- Keeps a pump impeller on its shaft, under one central M16 bolt with a 24 mm hexagon head.
- Impeller hub: end face 72 mm across, bore 40 mm, with a keyway that reaches 23.3 mm from the axis.
- The shaft ends 2 mm short of the hub's face. Its thread is 34 mm deep; the bolt is 40 mm long.
- Water thrust pulls the impeller off the shaft with up to 8 kN (2.5 bar over a 200 mm eye). The bolt is tightened to 10 kN.
- It sits in the incoming stream of gritty flood water, and must come off after years of use.
- 60 a year.

The washer must bridge a 40 mm bore and cover the keyway, which reaches 46.6 mm across. At 62 mm it does both and stays inside the hub's face. Stainless 304 won't rust to the bolt.

It is 8 mm thick. The bolt then enters the shaft by 40 − 8 − 2 = 30 mm, short of the thread's end. The clamp bends the ring: 10 kN × 15.5 mm / 2π over a 240 mm³ section is about 100 MPa on average. At the bore it is roughly double, near where 304 starts to yield. The bolt therefore must not be tightened as hard as an M16 allows.

The bore is 17 mm, and a 3 mm chamfer eases the outer edge into the stream. The piece is turned from bar and parted off.

CAD program (FreeCAD, mm):

```python
"""Impeller washer."""

import FreeCAD as App
import Part
from FreeCAD import Vector

IMPELLER_WASHER = [(17, 0, 0.5), (62, 0, 0.5), (62, 8, 3), (17, 8, 0.5)]


def half_section(rows):
    """The face in XZ that a turned outline encloses."""
    corners = [Vector(diameter / 2, 0, z) for diameter, z, chamfer in rows]
    points = []
    for k, (corner, row) in enumerate(zip(corners, rows)):
        back = (corners[k - 1] - corner).normalize()
        on = (corners[(k + 1) % len(corners)] - corner).normalize()
        reach = row[2]
        points += [corner + back * reach, corner + on * reach]
    return Part.Face(Part.makePolygon(points + points[:1]))


rows = IMPELLER_WASHER

result = half_section(rows).revolve(Vector(0, 0, 0), Vector(0, 0, 1), 360)
Part.show(result)
```
